End piece of the tubing set in a single-cell dispenser. The operator changes it by hand between runs, without tools. Datum: foot of its seat, a vertical face; x out from the face, y along it, z up.
- Seat: two 2 mm dowels at y ±8, z 4.5, standing 2.5 out; two 4 x 2 magnets at y ±3, z 4.5, just under the face.
- A notch round the seat is 22 wide from z 4 up to z 9; below z 4 the sides are free.
- Two steel needles, 0.8 outside and 0.5 bore, at x 4, y ±4.5, tips at z -17. They go into wells 14.8 deep, in plates that stand 1.3 higher than that.
- Two 1/16 inch tubes arrive from above, one for each needle.
- Moving payload with tubes: 20 g.
- One with each dispenser, 150 a year.

What matters is that the needles return to the same place after each change. Two blind holes of 2.05 take the dowels, and two magnets pull the holder flat onto its seat. They're bonded 0.05 below the surface in pockets 2.2 deep, so the faces meet and not the magnets.

At 150 a year I mill it from polycarbonate and drill the ways for liquid in a jig. Each needle is bonded in a 0.85 hole, 4 mm deep, against a shoulder, which sets its height and leaves 17 mm free. Above the shoulder a 0.5 bore matches the needle's, and a 1.65 seat takes the tube.

The body is 6.5 thick, which leaves about 1 mm between magnet pocket and tube seat. The upper part is 21.4 wide, to drop into the notch with 0.3 on each side. Below it the holder widens to 32, and those ends are the finger grips.

CAD program (CadQuery, mm):

```python
"""Tip holder. The tubing set's end, which magnets draw onto the two dowels of its seat; it comes off straight out, along x. The origin lies at the foot of its seat."""

import math
import cadquery as cq

DOWEL_SEAT = 2
HEAD_X = -31
SLIDE_Z = 63
SLIDE_T = 15.5
MOUNT_Z = 59
MOUNT_DOWELS = (-8, 8)
DOWEL_PROUD = 2.5
MOUNT_W, MOUNT_TOP, MOUNT_R = 22, 68, 2.1  # the notch round the seat: its width, the height of its top in the dispenser, and its corners' radius
MAGNETS = (-3, 3)
MAGNET_D = 4
MAGNET_POCKET = 2.2
HOLDER_W, HOLDER_T, HOLDER_GAP, HOLDER_R = 32, 6.5, 0.3, 1.6  # its ends stand out as finger grips
TIP_X, TIP_Z, WELL_PITCH = -11.5, 42, 9  # each needle has a well of its own: neighbours in 96 wells, every other one in 384, ANSI/SLAS 4
NEEDLE_BORE = 0.5
NEEDLE_L = 21
NEEDLE_SEAT = 0.85
HOSE_SEAT, HOSE_FROM = 1.65, 22  # the 1/16 inch tubes are bonded in here, from this height above the tips
POINT = math.tan(math.radians(20))  # a drill point's height over its radius


def dowel_hole(d, depth):
    """Reamed blind to its depth, with the drill 1 deeper."""
    lead_in = 0.3
    r, drill_r = d / 2, round(20 * (d - 0.16)) / 40
    return (
        cq.Workplane("XY")
        .polyline([
            (0, 0),
            (0, r + lead_in),
            (lead_in, r),
            (depth, r),
            (depth, drill_r),
            (depth + 1, drill_r),
            (depth + 1 + drill_r * POINT, 0),
        ])
        .close()
        .revolve(360, (0, 0), (1, 0))
    )


def needle_hole():
    """The needle's seat, its bore and the hose's seat, upwards from the needle's tip."""
    bore, seat, hose = NEEDLE_BORE / 2, NEEDLE_SEAT / 2, HOSE_SEAT / 2
    return (
        cq.Workplane("XZ")
        .polyline([
            (0, 0),
            (seat, 0),
            (seat, NEEDLE_L),  # each needle is bonded up against its shoulder
            (bore, NEEDLE_L + (seat - bore) * POINT),
            (bore, HOSE_FROM - (hose - bore) * POINT),
            (hose, HOSE_FROM),
            (hose, 2 * HOSE_FROM),
            (0, 2 * HOSE_FROM),
        ])
        .close()
        .revolve(360, (0, 0), (0, 1))
    )


SEAT_X, MAGNET_Z = HEAD_X + SLIDE_T, (MOUNT_Z + MOUNT_TOP) / 2
TIPS = (-WELL_PITCH / 2, WELL_PITCH / 2)
NEEDLES = [(TIP_X - SEAT_X, y, TIP_Z - MOUNT_Z) for y in TIPS]  # their tips, from the holder's origin

middle, half = MAGNET_Z - MOUNT_Z, MOUNT_W / 2 - HOLDER_GAP
grip, high = (z - MOUNT_Z - HOLDER_GAP for z in (SLIDE_Z, MOUNT_TOP))

grips = (
    cq.Workplane("YZ")
    .center(0, grip / 2)
    .rect(HOLDER_W, grip)
    .extrude(HOLDER_T)
    .edges("|X")
    .fillet(1)
)
body = cq.Workplane("YZ").center(0, high / 2).rect(2 * half, high).extrude(HOLDER_T)
inner_corners = cq.selectors.BoxSelector(
    (0.1, -half - 0.1, grip - 0.1), (HOLDER_T - 0.1, half + 0.1, grip + 0.1)
)
holder = (
    grips.union(body)
    .edges(inner_corners)
    .fillet(HOLDER_R)
    .edges("|X and >Z")
    .fillet(MOUNT_R)
)

magnet_pockets = (
    cq.Workplane("YZ")
    .pushPoints([(y, middle) for y in MAGNETS])
    .circle((MAGNET_D + 0.1) / 2)
    .extrude(MAGNET_POCKET)
)
holder = holder.cut(magnet_pockets)
for y in MOUNT_DOWELS:
    holder = holder.cut(dowel_hole(DOWEL_SEAT + 0.05, DOWEL_PROUD + 0.5).translate((0, y, middle)))
for tip in NEEDLES:
    holder = holder.cut(needle_hole().translate(tip))

result = holder
```
